- Job: tie together the tops of two upright posts that carry the front bin lift of an orchard platform.
- Posts: 80 mm square with 10 mm corner radii, their inner faces 490 mm apart. Taking the lift arms' upper pivot as datum, the posts end 280 mm above it. The tie's centre is 225 mm above it, on the posts' centreline.
- Load: at the top of its travel with 500 kg aboard, the lift pulls each post forward with about 27 kN. The pull acts 75 mm inboard of the post's centre, so it twists the two posts in opposite directions.
- Room: within the posts' depth, the arms sweep up to 80 mm above the pivot.
- Outdoors, in mud and rain.
- 120 a year.

The posts want to twist toward each other, so the tie works mainly in bending. If it took the whole twist, each end would see 27 kN x 75 mm = 2.0 kNm.

I use round tube, 60 x 4 mm in S355. Its section modulus is 9.2 cm³, which gives about 220 MPa against a yield of 355 MPa. That is an upper bound, because the posts carry part of the twist down to the chassis themselves.

At 60 mm the tube is as wide as the flat between the post's corner radii, so its whole end lands on flat steel for a weld all round. Both ends meet flat faces, so two square saw cuts at 490 mm finish the piece. It needs no holes and no coping. It is painted with the chassis after welding.

The part in OpenSCAD (millimetres):

```openscad
// Tower tube. It lies along x, from post to post; the origin is its middle, 225 above the lift arms' upper pivot.

$fn = 96;

RAIL = [80, 140, 6];
RAIL_X = 285;
RAIL_IN = RAIL_X - RAIL[0] / 2;
TOWER_TUBE = [60, 4];
eps = 0.01;

module ring(diameter, wall) {
    difference() {
        circle(d = diameter);
        if (wall > 0)
            circle(d = diameter - 2 * wall);
    }
}

module tower_tube() {
    rotate([90, 0, 90])
        linear_extrude(height = 2 * RAIL_IN, center = true)
            ring(TOWER_TUBE[0], TOWER_TUBE[1]);
}

tower_tube();
```
